Bottom hull of a pool cleaning robot, in chlorinated water and sun; 20,000 a year. Positions are x/y/z in mm from the floor under its centre; it travels toward +y.
- Axles, 14 mm: inner ends ±134/±94/82, M6 screws from inside; 39 N upward each.
- Brush rollers, radius 29.7: keyed 18 mm bushes, flanged at ±143.5/±105.1/29.9; centre hangers at 0/±105.1/61.5, ST2.9 8 mm fore and aft.
- Motor box: ST3.5 feet ±100/−24/17, ±100/52/17; 23 mm necks at y/z 43.8/82, lowered in.
- Filter basket, 230×101: underside centre 0/−109/67.5; inlet spigot 159.4×21.4×10 at y −77; 10 N.
- Upper shell: seam z 87; side screws ST3.5, y/z ±64.1/103.8, ±123.9/103.8; 155 N.
- Lid foot, at the −y end: 261.4 wide, outer edge z 86.6, rounded down to z 85.2.
- Side panels: ST3.5, y/z 0/38, 0/72, seats x ±160.
- Scraper: ST2.9, ±24/−71.7/14, ±72/−71.7/14.
- Drain flaps, 42 mm: ±102/14/14.

So many seats must agree with each other that one moulding carries them all. ASA stands sun and pool water. Walls are 3 mm, with 1.5 mm coves inside.

The core forms the inside and a slide forms each side plate with its bosses. A third, small slide forms the air hole in the −y end. An axle's 39 N acts about 17 mm outside its boss, so the boss is 22 mm across and ribs tie it to the plate's rim and to the roller's boss.

The slots for the motor necks are open at the top, since the box comes from above. They fit the necks closely and so place the drives.

The inlet is a shaft that widens to a funnel toward the direction of travel. A low bridge behind the funnel carries the scraper, and water passes over it. Ribs on the side plates and two fins on the basket's +y side open out above z 90, and steer its spigot into the shaft. Holes above the flaps drain the hull.

The model, in CadQuery:

```python
"""Chassis. Its front and nose are at -y and its rear at +y, though the robot travels toward +y."""

from math import cos, radians, sin, tan
import cadquery as cq

WALL = 3
DRAFT, SEAT_DRAFT, SHUT_OFF = 0.7, 0.55, 3.5  # the last at edges along which a mould's halves slide shut
COVE = 1.5
ROOT = 1
AXLE_Y, AXLE_Z = 94, 82
HULL_X = 143.5  # half width of the hull
FLOOR_Z = 14  # ground clearance
SPLIT_Z = 87  # seam between chassis and body shell
NOSE_Y = 169.5
DECK_X = 131
PRESS = 0.08  # interference of what is pressed into a moulding
SEAM = 0.4  # gap between neighbouring covers
MODULE, RING_TEETH, PINION_TEETH, ROLLER_TEETH = 1.5, 86, 19, 15
ROLLER_ANGLE = 12  # the rollers lie this far outward from plumb under the axles
PINION_Y = AXLE_Y - MODULE * (RING_TEETH - PINION_TEETH) / 2
ROLLER_Y = AXLE_Y + MODULE * (RING_TEETH - ROLLER_TEETH) / 2 * sin(radians(ROLLER_ANGLE))
ROLLER_Z = AXLE_Z - MODULE * (RING_TEETH - ROLLER_TEETH) / 2 * cos(radians(ROLLER_ANGLE))
ST29 = dict(pilot=2.3, boss=6.2, clear=3.3)
ST35 = dict(pilot=2.8, boss=7.4, clear=3.9)
SIDES = (1, -1)
UP, DOWN = (0, 0, 1), (0, 0, -1)
OUT, IN = (1, 0, 0), (-1, 0, 0)  # of the right side plate


def polar(radius, angle, centre=(0, 0)):
    return centre[0] + radius * cos(radians(angle)), centre[1] + radius * sin(radians(angle))


def lean(height, draft=DRAFT):
    return height * tan(radians(draft))


def together(bodies):
    """Several bodies on one stack, to be added or cut at once."""
    return cq.Workplane().newObject([shape for body in bodies for shape in body.vals()])


def pairs(bodies):
    """Bodies on the right side, and their mirror images on the left."""
    return together([copy for body in bodies for copy in (body, body.mirror("YZ"))])


def placed(body, at, along, x_dir=(0, 1, 0)):
    """A body drawn about z, moved to a place and turned along a direction."""
    return cq.Workplane(obj=body.val().moved(cq.Location(cq.Plane(at, x_dir, along))))


def block(x0, x1, y0, y1, z0, z1, draft=0):
    """A pad with these sizes at z0 that narrows by its draft toward z1."""
    length, width, less = abs(x1 - x0), abs(y1 - y0), lean(abs(z1 - z0), draft)
    return (
        cq.Workplane("XY", origin=((x0 + x1) / 2, (y0 + y1) / 2, z0))
        .rect(length, width)
        .workplane(offset=z1 - z0)
        .rect(length - 2 * less, width - 2 * less)
        .loft(ruled=True)
    )


def peg(at, along, d, length, draft=DRAFT):
    """A round boss or core pin, d across at its start, that narrows by its draft."""
    at, along = cq.Vector(*at), cq.Vector(*along)
    if draft:
        return cq.Workplane(obj=cq.Solid.makeCone(d / 2, d / 2 - lean(length, draft), length, at, along))
    return cq.Workplane(obj=cq.Solid.makeCylinder(d / 2, length, at, along))


def boss(tip, inward, screw, length):
    """A screw boss, from its tip to its root."""
    return peg(tip, inward, screw["boss"], length, -DRAFT)


def rooted_boss(d, height):
    """A boss whose round root runs out into the wall that it stands on."""
    r, sunk = d / 2, -0.05
    return turned([(0, -0.5), (r + ROOT + 0.5, -0.5), (r + ROOT + 0.5, sunk), (r, sunk, ROOT), (r - lean(height), height), (0, height)])


def corners(body, where, inside=True):
    """The edges there at which its faces meet sharply: the inside corners, or the outside ones."""
    solid, found = body.solids().val(), []
    for edge in body.edges().filter(where).vals():
        middle = edge.positionAt(0.5)
        normals = [face.normalAt(middle) for face in edge.ancestors(solid, "Face").Faces()]
        if len(normals) != 2 or normals[0].cross(normals[1]).Length <= sin(radians(45)):
            continue
        # beside an inside corner there is material, beside an outside one there is none
        if solid.isInside(middle + (normals[0] - normals[1]) * 0.01) == inside:
            found.append(edge)
    return body.newObject(found)


def pilot(mouth, inward, screw, depth):
    """The cored hole for a tapping screw, with its lead-in."""
    r = screw["pilot"] / 2
    return placed(turned([(0, 0), (r + 0.5, 0), (r + 0.05, 0.6), (r - 0.07, depth), (0, depth)]), mouth, inward)


def cored_seat(mouth, inward, d, depth):
    """A cored seat, d across at its mouth, with its lead-in."""
    profile = [(0, 0), (d / 2 + 0.5, 0), (d / 2 - lean(0.6, SEAT_DRAFT), 0.6), (d / 2 - lean(depth, SEAT_DRAFT), depth), (0, depth)]
    return placed(turned(profile), mouth, inward)


def keyways(mouth, d, play=0.1):
    """The keyways for the two keys that keep a pressed bush from turning, in from its seat's mouth."""
    x, y, z = mouth
    half = d / 2 + 0.9 + play
    return block(x - 2.8 - play, x, y - half, y + half, z - 1.2 - play, z + 1.2 + play)


def outline(points):
    """A closed wire through corners (u, v), or (u, v, radius) where the corner is round."""
    face = cq.Face.makeFromWires(cq.Wire.makePolygon([cq.Vector(*p[:2]) for p in points], close=True))
    for u, v, radius in (p for p in points if len(p) == 3):
        corner = min(face.Vertices(), key=lambda vertex: (vertex.Center() - cq.Vector(u, v)).Length)
        face = face.fillet2D(radius, [corner])
    return face.outerWire()


def drawn(workplane, points):
    """An outline on a workplane, ready to be extruded or revolved."""
    return workplane.add(outline(points).moved(cq.Location(workplane.plane))).toPending()


def turned(profile):
    """A body of revolution about z from points (radius, height)."""
    return drawn(cq.Workplane("XZ"), profile).revolve(360, (0, 0, 0), (0, 1, 0))


def both_sides(points):
    """The corners of a symmetric outline from those of its right half."""
    return [*points, *((-p[0], *p[1:]) for p in reversed(points) if p[0])]


def across(profile, x0, x1):
    """A side profile (y, z), drawn out across the robot."""
    return drawn(cq.Workplane("YZ", origin=(x0, 0, 0)), profile).extrude(x1 - x0)


def lengthwise(profile, y0, y1):
    """A front profile (x, z), drawn out along the robot."""
    return drawn(cq.Workplane("XZ", origin=(0, y0, 0)), profile).extrude(y0 - y1)


def blend(*sections):
    """A loft through (height, outline) sections."""
    return cq.Workplane(obj=cq.Solid.makeLoft([outline(points).translate(cq.Vector(0, 0, z)) for z, points in sections], True))


ACCESS_R = 37
SHELL_SCREWS = [polar(ACCESS_R, angle, (y, AXLE_Z)) for y in (-AXLE_Y, AXLE_Y) for angle in (144, 36)]  # y, z on each side
AXLE_BOSS_D = 22


def arch_x(z):
    return HULL_X - lean(z - SPLIT_Z)


FILLER_SCREWS, FILLER_BOSS_X = (38, 72), 160  # heights
BASKET_X = 115
BASKET_Y = (-159.5, -58.5)
BASKET_Z = 70
FLOOR_SHEET = 2.5
INLET_X = 78
INLET_Y = (-86, -68)
PLATE_X, PLATE_TOP = 130, 109  # inside and top of the side plates
NOSE_MID, NOSE_END = (152, 40), 104
NOSE_TOP = 84.6  # under the lid's foot
CHAMBER = [(72.7, 10), (74.7, 44, 12), (88, 61.5, 10), (121, 61.5, 12), (166, 40)]
INTAKE_X, INTAKE_Y, INTAKE_Z = INLET_X + 2, (INLET_Y[0] - 2, INLET_Y[1] + 2), BASKET_Z - FLOOR_SHEET
AXLE_D, AXLE_SEAT_X, BUSH_D = 14, 134, 18
AXLE_RIBS = [(40, 15.8), (103.5, 15.8), (160, 55)]  # where the ribs from each axle's boss end; the second ties in the roller's boss
HANGER_SCREW_Y = 8
BOX_FEET = [(x, y) for x in (-100, 100) for y in (-24, 52)]
DRAIN = (102, 14)
DRAIN_HOLES = (5, 12.5, 11)
MOUTH_REACH, MOUTH_TOP, INTAKE_LEAD = 25, 55, 1.2
BRIDGE_X, BRIDGE_Y, BRIDGE_TOP = INTAKE_X - 2.5, (-75, -68.3), FLOOR_Z + 9
SCRAPER_Y, SCRAPER_SCREWS = -71.7, (-72, -24, 24, 72)
GUIDE_Y, REAR_GUIDE_X, GUIDE_PLAY, SEAT_X = (-136, -110), 60, 0.6, 60
GUIDE_KNEE, GUIDE_TOP, GUIDE_LEAD = 90, 108, 9  # above the knee the guides open out, and steer the basket's spigot into the intake
ROOF_VENT_X, ROOF_VENT_D = 65, 6  # let the air out of the rear roller's chamber
VENT = (0, 71)  # x, z of the air hole in the nose
GATE_RELIEF = (6, 0.8)  # half width and depth of a pocket in the rear rim, for the vestige of the shell's gate


def hull(depth, top, x0, x1):
    """Side view of the chassis, this far under the outside, drawn out across the robot."""
    y, (my, mz) = NOSE_Y - depth, NOSE_MID
    my, mz, floor = my - depth * 0.77, mz + depth * 0.64, FLOOR_Z + depth
    return (
        cq.Workplane("YZ", origin=(x0, 0, 0))
        .moveTo(y, SPLIT_Z)
        .threePointArc((my, mz), (NOSE_END, floor))
        .lineTo(-NOSE_END, floor)
        .threePointArc((-my, mz), (-y, SPLIT_Z))
        .lineTo(-y - 0.5, top)
        .lineTo(y + 0.5, top)
        .close()
        .extrude(x1 - x0)
    )


def roller_chamber(s, depth=0):
    """The rear or front roller's chamber, grown by depth."""
    ways = [(-1, 0), (-1, 0.42), (-0.42, 1), (0.2, 1), (0, 1.1)]
    grown = [(p[0] + u * depth, p[1] + v * depth, *(r + depth for r in p[2:])) for p, (u, v) in zip(CHAMBER, ways)]
    return across([(s * p[0], *p[1:]) for p in (*grown, (CHAMBER[-1][0], 10))], -140, 140)


def chambers(depth):
    """The two roller chambers and the intake, grown by depth."""
    if depth:
        rows = [(10, MOUTH_REACH + depth / 3), (MOUTH_TOP + depth / 4, 0), (INTAKE_Z, 0)]
        intake = [blend(*((z, intake_plan(depth + lean(INTAKE_Z - z), reach)) for z, reach in rows))]
    else:
        intake = [intake_shaft(10), intake_mouth()]
    return together([*(roller_chamber(s, depth) for s in SIDES), *intake])


def intake_plan(grow, reach=0):
    return both_sides([(INTAKE_X + grow, INTAKE_Y[0] - grow, 5 + grow), (INTAKE_X + grow, INTAKE_Y[1] + grow + reach)])


def intake_shaft(foot):
    """It widens upward, and ends in a lead-in for the basket's spigot."""
    knee = INTAKE_Z - 2 * INTAKE_LEAD
    return blend(*((z, intake_plan(lean(z - INTAKE_Z, SEAT_DRAFT))) for z in (foot, knee)), (INTAKE_Z + INTAKE_LEAD, intake_plan(1.5 * INTAKE_LEAD)))


def intake_mouth():
    """A funnel from the floor behind the bridge up to the shaft's rear side."""
    top = (INTAKE_Y[1] + lean(MOUTH_TOP - INTAKE_Z, SEAT_DRAFT), MOUTH_TOP)
    half = INTAKE_X + lean(MOUTH_TOP - 10, SEAT_DRAFT)
    return (
        across([(BRIDGE_Y[1], FLOOR_Z + WALL), (BRIDGE_Y[1], 10), (INTAKE_Y[1] + MOUTH_REACH, 10), top], -90, 90)
        .intersect(block(-half, half, -80, -30, 10, MOUTH_TOP, DRAFT))
        .faces(">Y")
        .edges()
        .filter(lambda edge: edge.Length() < 100)
        .fillet(COVE)
    )


def scraper_bridge():
    """The front chamber's wall runs on across the intake, low enough for the water to pass over it."""
    (y0, y1), ledge = BRIDGE_Y, FLOOR_Z + WALL
    section = [(y0 + 0.1, FLOOR_Z), (y1, FLOOR_Z), (y1, ledge), (SCRAPER_Y + 0.6, ledge, ROOT), (SCRAPER_Y + 0.5, BRIDGE_TOP), (y0, BRIDGE_TOP)]
    ends = roller_chamber(-1).cut(block(-BRIDGE_X, BRIDGE_X, -80, -60, BRIDGE_TOP, 10, SEAT_DRAFT))
    return across(section, -INTAKE_X - 2, INTAKE_X + 2).cut(ends)


def basket_guides():
    """Two ribs on each side plate, and two fins on the intake's roof."""
    x, y, slope = BASKET_X + GUIDE_PLAY, BASKET_Y[1] + GUIDE_PLAY, lambda z: lean(z - INTAKE_Z, SEAT_DRAFT)
    guides = []
    for v, foot in zip(GUIDE_Y, (58, 63)):
        rib = across([(v - 1.4, foot), (v + 1.4, foot), (v + 0.8, GUIDE_TOP), (v - 0.8, GUIDE_TOP)], BASKET_X, PLATE_X + 1)
        edge = [(x + slope(55), 55), (PLATE_X + 2, 55), (PLATE_X + 2, GUIDE_TOP + 1), (x + GUIDE_LEAD, GUIDE_TOP + 1), (x + slope(GUIDE_KNEE), GUIDE_KNEE)]
        guides.append(rib.intersect(lengthwise(edge, 0, -200)))
    back = y + GUIDE_LEAD + 1.5
    fin = across([(y + slope(25), 25), (back + 1, 25), (back, GUIDE_TOP), (y + GUIDE_LEAD, GUIDE_TOP), (y + slope(GUIDE_KNEE), GUIDE_KNEE)], 0, BASKET_X)
    fin = fin.intersect(block(REAR_GUIDE_X - 1.6, REAR_GUIDE_X + 1.6, -80, 0, 25, GUIDE_TOP, SEAT_DRAFT))
    guides.append(fin.cut(chambers(WALL / 2)))
    return pairs(guides)


def chassis_room():
    return (
        hull(WALL, 120, -140, 140)
        .intersect(block(-PLATE_X - 0.4, PLATE_X + 0.4, -200, 200, 120, 10, 0.55))
        .cut(chambers(WALL))
    )


def side_holes():
    """What the side cores pierce or sink into the side plates."""
    holes = []
    for y in (-AXLE_Y, AXLE_Y):
        r = AXLE_D / 2
        profile = [(0, 128), (3.3, 128), (3.3, AXLE_SEAT_X), (r + 0.03, AXLE_SEAT_X), (r + 0.03, 145.3), (r + 0.7, 146), (0, 146)]
        holes.append(placed(turned(profile), (0, y, AXLE_Z), OUT))
    for y in (-ROLLER_Y, ROLLER_Y):
        mouth = (HULL_X, y, ROLLER_Z)
        holes += [cored_seat(mouth, IN, BUSH_D - PRESS, HULL_X - PLATE_X + 2), keyways(mouth, BUSH_D)]
    for y, z in SHELL_SCREWS:
        holes.append(pilot((arch_x(z) - WALL - 0.1, y, z), IN, ST35, 11))
    for z in FILLER_SCREWS:
        r = ST35["clear"] / 2
        holes.append(placed(turned([(0, 128), (r, 128), (r + 0.32, FILLER_BOSS_X), (0, FILLER_BOSS_X)]), (0, 0, z), OUT))
    return pairs(holes)


def make_side():
    """The outer part of the right side, with its rim, ribs and bosses."""
    outside = PLATE_X + WALL

    def roof(x):
        return SPLIT_Z - 2.6 + lean(x - HULL_X, 2)

    pocket = hull(WALL, PLATE_TOP, outside, HULL_X).intersect(lengthwise([(130, 0), (150, 0), (150, roof(150)), (130, roof(130))], -200, 200))
    standing = [peg((outside - 1, s * AXLE_Y, AXLE_Z), OUT, AXLE_BOSS_D + 0.3, 14) for s in SIDES]
    for s, (y, z) in ((s, end) for s in SIDES for end in AXLE_RIBS):
        way = cq.Vector(0, s * (y - AXLE_Y), z - AXLE_Z)
        rib = block(0, way.Length, -1.1, 1.1, 0, HULL_X - outside + 0.5, DRAFT)
        standing.append(placed(rib, (outside - 1, s * AXLE_Y, AXLE_Z), OUT, way.toTuple()))
    for z in FILLER_SCREWS:
        standing.append(peg((outside - 1, 0, z), OUT, 10.6, FILLER_BOSS_X - outside + 1))

    def at_root(edge):
        return all(abs(edge.positionAt(k).x - outside) < 0.001 for k in (0, 0.3, 0.6)) and 0 <= edge.positionAt(0.5).z <= SPLIT_Z

    side = (
        hull(0, PLATE_TOP, outside - 1, HULL_X)
        .cut(lengthwise([(outside, SPLIT_Z, COVE), (150, SPLIT_Z), (150, 120), (outside, 120)], -200, 200))
        .cut(pocket)
        .union(together(standing))
    )
    side = corners(side, at_root).fillet(COVE)
    roller_bosses = [placed(rooted_boss(BUSH_D + 4.6, HULL_X - outside), (outside, s * ROLLER_Y, ROLLER_Z), OUT, (0, s, 0)) for s in SIDES]
    shell_bosses = [boss((arch_x(z) - WALL - 0.1, y, z), IN, ST35, 8.5) for y, z in SHELL_SCREWS]
    return side.union(together(roller_bosses)).union(together(shell_bosses))


def make_wells():
    """The roller chambers and the intake, as they are cut between the side plates."""

    def at_end(edge):
        middle = edge.positionAt(0.5)
        return abs(middle.x) > PLATE_X - 1 and middle.z > FLOOR_Z and abs(middle.y) < CHAMBER[-1][0] - 1

    return (
        chambers(0)
        .combine()
        .intersect(block(-PLATE_X, PLATE_X, -200, 200, 10, 70, 0.55))
        .edges()
        .filter(at_end)
        .fillet(COVE)
    )


def make_chassis():
    outside = PLATE_X + WALL
    room = chassis_room()
    lower_room = room.intersect(block(-200, 200, -200, 200, 0, SPLIT_Z))
    lower_room = corners(lower_room, lambda edge: 0 <= edge.positionAt(0.5).z <= NOSE_TOP, inside=False).fillet(COVE)
    upper_room = room.intersect(block(-200, 200, -200, 200, SPLIT_Z, 130))
    necks = across([(PINION_Y - 11.9, 120), (PINION_Y - 11.4, AXLE_Z - 12, 11.2), (PINION_Y + 11.4, AXLE_Z - 12, 11.2), (PINION_Y + 11.9, 120)], 125, 150)
    chassis = (
        hull(0, PLATE_TOP, -outside, outside)
        .union(pairs([make_side()]))
        .cut(together([block(-140, 140, s * 132, s * 200, SPLIT_Z, 120, -2) for s in SIDES]))
        .cut(lower_room)
        .cut(upper_room)
        .cut(make_wells())
        .cut(together([lid_rest(), gate_relief()]))
        .cut(pairs([necks]))  # the motor box's necks set the pinions' mesh here
        .union(basket_guides())
    )

    def up_the_guides(edge):
        middle = edge.positionAt(0.5)
        return edge.Length() > 20 and abs(middle.x) > REAR_GUIDE_X - 2 and middle.z > 36 and middle.y < -50 and abs(edge.tangentAt(0.5).z) > 0.7

    chassis = corners(chassis, up_the_guides).fillet(ROOT)

    # seats of the basket
    seat = across([(-143, 52), (-121, 63), (-111, 63), (-111, INTAKE_Z), (-143, INTAKE_Z)], 0, BASKET_X)
    seat = seat.intersect(block(SEAT_X - 1.4, SEAT_X + 1.4, -142, -112, 52, INTAKE_Z, DRAFT))
    chassis = chassis.union(scraper_bridge()).union(pairs([seat]))

    def round_the_seats(edge):
        middle = edge.positionAt(0.5)
        return abs(abs(middle.x) - SEAT_X) < 2 and middle.y < -110

    chassis = corners(chassis, round_the_seats).fillet(ROOT)

    return (
        chassis.union(together([boss((x, y, BRIDGE_TOP), DOWN, ST29, 7) for x, y in drain_and_scraper_screws()]))
        .cut(together([pilot((x, y, FLOOR_Z), UP, ST29, 9) for x, y in drain_and_scraper_screws()]))
        .cut(side_holes())
        .cut(floor_holes())
        .union(peg((VENT[0], -NOSE_Y + 4, VENT[1]), (0, -1, 0), 10, 3.6, 10))
        .cut(vent_core())
    )


def lid_rest():
    """The nose is lowered between the cheeks for the lid to swing."""
    return block(-DECK_X - SEAM, DECK_X + SEAM, -200, -158, NOSE_TOP, 100, -SHUT_OFF)


def gate_relief():
    half, depth = GATE_RELIEF
    return block(-half, half, NOSE_Y - 5, 200, SPLIT_Z - depth, SPLIT_Z + 1, -30)


def vent_core():
    return peg((VENT[0], -NOSE_Y - 20, VENT[1]), (0, 1, 0), 5, 27, 0)


def drain_and_scraper_screws():
    return [*((s * DRAIN[0], DRAIN[1]) for s in SIDES), *((x, SCRAPER_Y) for x in SCRAPER_SCREWS)]


def floor_holes():
    count, circle, size = DRAIN_HOLES
    holes = [(x, y, FLOOR_Z, ST35["clear"]) for x, y in BOX_FEET]
    holes += [(*polar(circle, 90 + 360 * k / count, (s * DRAIN[0], DRAIN[1])), FLOOR_Z, size) for s in SIDES for k in range(count)]
    holes += [(0, e * ROLLER_Y + s * HANGER_SCREW_Y, CHAMBER[2][1], ST29["clear"]) for e in SIDES for s in SIDES]
    holes += [(s * ROOF_VENT_X, ROLLER_Y, CHAMBER[2][1], ROOF_VENT_D) for s in SIDES]
    return together([peg((x, y, z - 0.5), UP, d, WALL + 1, 0) for x, y, z, d in holes])


result = make_chassis()
```
